- What it does: in a self-calibrating balance, a 279 g ring-shaped weight is lowered onto this seat, so that the load cell feels it, and lifted off again.
- Datum: top face of the carrier bar (25 mm wide), on the axis of its M6 thread.
- Post: an M6 stud passes through the seat into the carrier. The post's 12 mm shoulder comes down 5 mm above the datum.
- Weight: comes to rest with its flat underside 2 mm above the datum. Its mouth is 20 mm across and narrows to 16 mm over 3 mm of height. It may arrive slightly off centre.
- Lifting arms: inner faces at x = ±17.2 mm; they must never touch the seat.
- Load: 2.7 N from the weight. The post's shoulder passes on 21.6 N in use and, by accident, 200 N up to 90 mm off the axis.
- Dry indoor air, 10 to 30 °C.
- 4,000 a year.

The weight must always land flat and near the same place. A 2 mm flange, 27 mm across, gives it a landing ring 3.5 mm wide outside its mouth and stays 3.7 mm clear of the arms.

Above the flange a cone runs from 19 to 15 mm across over 3 mm, parallel to the weight's mouth. It guides a weight that arrives off centre, then leaves 0.5 mm of play all round, so the weight rests on the flange and doesn't hang on the cone.

Flange and cone together are 5 mm high, which is where the post's shoulder clamps them. The 15 mm top carries the whole 12 mm shoulder, and the 6.1 mm bore fits closely round the stud.

The weight's 2.7 N hardly counts, but an accident levers the post's shoulder on the seat's top; that case needs a test. Aluminium 6061 is non-magnetic and adds only about 5 g to the weighed parts. The seat is round throughout, so it is turned from bar.

The model, in CadQuery:

```python
"""Weight seat."""

import cadquery as cq

SEAT_D, SEAT_BORE, SEAT_T, SEAT_CONE_R, SEAT_CONE_H, SEAT_CONE_IN = 27, 6.1, 2, 9.5, 3, 2


def turned(*profile):
    """A piece revolved about z from (radius, z) corners."""
    return cq.Workplane("XZ").polyline(profile).close().revolve(360, (0, 0), (0, 1))


bore, top = SEAT_BORE / 2, SEAT_T + SEAT_CONE_H

result = turned((bore, 0), (SEAT_D / 2, 0), (SEAT_D / 2, SEAT_T), (SEAT_CONE_R, SEAT_T), (SEAT_CONE_R - SEAT_CONE_IN, top), (bore, top))
```
